Staff change this quadcopter's battery many times a day, without tools. Design the tray that locates it.

The pack is a soft pouch, 102 x 35 x 22 mm, 160 g, centred on the vehicle's axis. Let x run along it, with z = 0 on the supporting plate, a disc of 70 mm. On the plate lies a rubber mat, 1 mm thick and 36 mm wide, from x = -36 to 34, and the pack rests on it. Screws of 1.9 mm come up 6.5 mm through the plate at y = ±26.5.

The pack enters from +x. Above it there is 3.6 mm of free height. Four upright sheet-metal legs have sharp corners at x = ±21, y = ±20.3, and the pouch must never touch them. Above z = 7 these corners lean outward, to y = ±25.6 at z = 18.

A foam pad at the far end, 2.2 mm thick when squeezed, pushes the pack toward the entrance. A strap 10 mm wide and 1.5 mm thick goes round pack and tray, clear of the plate. Sideways bumps reach 4.7 N. Ten a year.

The pack needs a stop, a catch and side rails. Thin walls with small details, ten a year, suit PA12 powder printing.

The stop is at x = -53.2, which leaves 2.2 mm for the squeezed pad. At the entrance a lip stands 2 mm above the mat. The pack is lifted over it within the 3.6 mm of headroom and drops behind it, and the pad holds it there.

The rails are 7 mm high and 1.2 mm thick, 37 mm apart. Their outer faces are at y = ±19.7, so they pass the legs' corners with 0.6 mm to spare and shield the pouch from them. At the entrance each rail ends square over the middle of the lip, and its upright inner edge, 4 mm high, is rounded to 0.5 mm. If the rails ran on into the tray's rounded corners, these edges would be sharp, about 66°, and could nick the pouch, which goes in past them with only 1 mm to spare.

The floor is open in the middle for the mat. At both ends it is 1 mm thick, level with the mat. The strap sits at x = 41, just outside the plate, between ribs 11 mm apart.

Two ears with 1.5 mm pilot holes take the screws from below, so no screw head lies near the pouch.

The part in CadQuery (millimetres):

```python
"""Battery cradle. Its x lies along the pack: a stop at one end, a lip at the other, and rails that keep the pouch from the legs."""

import cadquery as cq

LEAD_IN = 0.3
BATTERY = (102, 35, 22)
MAT_T = 1
FOAM_T = 3
FOAM_SQUEEZE = 0.8
CRADLE_W, CRADLE_H, CRADLE_WALL, CRADLE_END_T, CRADLE_LIP, CRADLE_LEDGE = BATTERY[1] + 2, 7, 1.2, 2, 2, 6
CRADLE_ENDS = (FOAM_SQUEEZE - FOAM_T - BATTERY[0] / 2, BATTERY[0] / 2)
CRADLE_SCREW_Y, CRADLE_EAR_W = 26.5, 5
CRADLE_ROUND = 0.5  # on the rails' upright edges at the entrance, which the pouch passes
STRAP_X, STRAP_W, STRAP_T = 41, 10, 1.5  # outside the supporting plate, where fingers reach it
CRADLE_FLOOR_FROM = STRAP_X - STRAP_W / 2 - CRADLE_END_T
PILOT_D = 1.5
LOW = (True, True, False)

stop, lip = CRADLE_ENDS
width = CRADLE_W + 2 * CRADLE_WALL

body = (
    cq.Workplane("XY", origin=((stop + lip) / 2, 0, 0))
    .box(lip - stop + 2 * CRADLE_END_T, width, CRADLE_H, centered=LOW)
    .edges("|Z")
    .fillet(CRADLE_END_T)
)
ears = cq.Workplane("XY").slot2D(2 * CRADLE_SCREW_Y + CRADLE_EAR_W, CRADLE_EAR_W, 90).extrude(CRADLE_H)
ribs = (  # ribs that keep the strap in its place
    cq.Workplane("XY", origin=(STRAP_X, 0, 0))
    .rarray(STRAP_W + CRADLE_WALL + 1, 1, 2, 1)
    .rect(CRADLE_WALL, width + 2 * STRAP_T)
    .extrude(CRADLE_H)
)
pilots = (
    cq.Workplane("XY")
    .pushPoints([(0, -CRADLE_SCREW_Y), (0, CRADLE_SCREW_Y)])
    .circle(PILOT_D / 2)
    .extrude(CRADLE_H)
)

pocket = cq.Workplane("XY", origin=((stop + lip) / 2, 0, MAT_T)).box(
    lip - stop, CRADLE_W, CRADLE_H, centered=LOW
)
window = cq.Workplane("XY", origin=((stop + CRADLE_LEDGE + CRADLE_FLOOR_FROM) / 2, 0, 0)).box(
    CRADLE_FLOOR_FROM - stop - CRADLE_LEDGE, CRADLE_W, MAT_T, centered=LOW
)
# the pack comes in over the lip, and drops behind it
entrance = cq.Workplane("XY", origin=(lip, 0, MAT_T + CRADLE_LIP)).box(
    4 * CRADLE_END_T, CRADLE_W, CRADLE_H, centered=LOW
)
# ends the rails square, over the middle of the lip
rail_ends = cq.Workplane("XY", origin=(lip + CRADLE_END_T, 0, MAT_T + CRADLE_LIP)).box(
    CRADLE_END_T, width, CRADLE_H, centered=LOW
)

cradle = (
    body.union(ears)
    .union(ribs)
    .cut(pilots)
    .cut(pocket)
    .cut(window)
    .cut(entrance)
    .cut(rail_ends)
)
cradle = (
    cradle.edges("|Y")
    .edges(cq.selectors.BoxSelector((lip - 1, -1, MAT_T + 0.1), (lip + CRADLE_END_T + 1, 1, CRADLE_H - 0.1)))
    .chamfer(LEAD_IN)
)
cradle = (
    cradle.edges("|Z")
    .edges(  # the inner edge of each rail
        cq.selectors.BoxSelector(
            (lip + 0.1, -CRADLE_W / 2 - 0.1, MAT_T + CRADLE_LIP),
            (lip + CRADLE_END_T - 0.1, CRADLE_W / 2 + 0.1, CRADLE_H),
        )
    )
    .fillet(CRADLE_ROUND)
)

result = cradle
```
